**Fixed half of a bath's drain valve**

Lengths in mm along its axis from the front panel's outer face; minus is inward.

- Panel: 1.21 thick, hole 20.8. Behind it is a welded nut, M20 × 1.5, 6 thick. The body goes in from the front.
- Drain plug: screws into the body with M14 × 1.5 and travels 8 outward before its thread lets go. Its thread starts at −6 when shut.
- The plug's nose carries an O-ring 6 × 2, at −31 when shut, which closes the valve. Its stem, 11.8 across, carries an O-ring 9.5 × 1.5 at −21, which must seal over the whole travel.
- Drain hose: 9.5 bore, pushed on from behind and held by a clamp 9 wide
- In front, a turning cap leaves a space 30 across and 2.5 high.
- Water or glycol, −10 to 100 °C, under 0.02 bar
- Opened by hand with about 0.5 N m; 2,000 a year

Two threads, two sealing faces and a hose barb have to lie on one axis and live in hot glycol. Moulding them as one piece in PPS-GF40 does this: it resists the fluid, and the glass fibre keeps the threads from creeping.

A hexagon, 24 mm across flats and only 2 mm high, stops against the panel and fits under the turning cap. A socket drives it.

The M14 thread runs from the mouth to −8 mm, so the plug's thread stays engaged for 8 mm. Behind it the bore narrows from 12.2 to 11.84 mm. The stem's ring is squeezed 20% when shut and still 15% after 8 mm of travel.

The seat is a 45° cone. It squeezes the nose's ring by 20% as the plug comes home, and lets it go at once when the plug backs off, so the ring doesn't drag along a wall.

The outlet starts at 5 mm and widens to 5.8 mm, which frees its core pin. The barb's crest is 10.8 mm, 1.3 mm over the hose's bore, with about 24 mm of plain shank for the clamp.

The model, in CadQuery:

```python
"""Drain body. A socket screws it from the front into the nut that is welded behind the panel."""

import math

import cadquery as cq

PLAY = 0.2
ROOT = 0.7
DRAIN_BARREL = 20
DRAIN_THREAD = 14
DRAIN_BORE = 12
DRAIN_SEAT = -33
DRAIN_END = -64
SEAT_RING_Z = -31
DRAIN_FLANGE, DRAIN_THREAD_ENDS, DRAIN_WAIST = (24, 2), (-8, -12), 8.6  # hexagon and its height; inside and outside thread
SEAT_BORE, SEAT_CONE = 5, [(DRAIN_BORE / 2 - 0.08, SEAT_RING_Z + 1.07), (4, SEAT_RING_Z - 0.85)]  # the cone squeezes the seat ring by 20% when the nose is home
DRAIN_BARB = (4.9, 5.4, 4)  # shank, crest, length


def outline(points):
    """A face through points; a third number is that corner's radius."""
    corners = [p[:2] for p in points]
    sketch = cq.Sketch().polygon(corners + corners[:1])
    for x, y, r in (p for p in points if len(p) == 3):
        sketch = sketch.reset().vertices(cq.selectors.NearestToPointSelector((x, y, 0))).fillet(r)
    return sketch.reset()


def turned(*points):
    """Revolves a profile of (radius, z) about z."""
    return cq.Workplane("XZ").placeSketch(outline(points)).revolve(360, (0, 0, 0), (0, 1, 0))


r, back, (flats, face), (inner, outer), (shank, crest, lead) = DRAIN_BARREL / 2, DRAIN_SEAT - 2.5, DRAIN_FLANGE, DRAIN_THREAD_ENDS, DRAIN_BARB

# the hexagon has corners on the y axis
head = (
    cq.Workplane(cq.Plane(origin=(0, 0, 0), xDir=(0, 1, 0), normal=(0, 0, 1)))
    .polygon(6, flats / math.cos(math.pi / 6))
    .extrude(face)
    .edges("|Z")
    .fillet(ROOT)
)
barrel = turned((0, 0), (r, 0), (r, outer), (DRAIN_WAIST, outer - 1, 1), (DRAIN_WAIST - 0.2, SEAT_RING_Z - 1, 1.5), (shank, back, 1.2),
                (shank, DRAIN_END + lead), (crest, DRAIN_END + lead), (shank - 0.6, DRAIN_END), (0, DRAIN_END))
bore = turned((0, face), (DRAIN_THREAD / 2, face), (DRAIN_THREAD / 2, inner - 0.4, ROOT), (DRAIN_BORE / 2 + 0.1, outer + 1), *SEAT_CONE, (SEAT_CONE[1][0], DRAIN_SEAT, 0.4),
              (SEAT_BORE / 2, DRAIN_SEAT), (SEAT_BORE / 2 + 0.4, DRAIN_END), (0, DRAIN_END))

# the root of the barrel under the flange
root = cq.selectors.BoxSelector((-r - 1, -r - 1, -0.1), (r + 1, r + 1, 0.1), boundingbox=True)
result = head.union(barrel).edges(root).fillet(2 * PLAY).cut(bore)
```
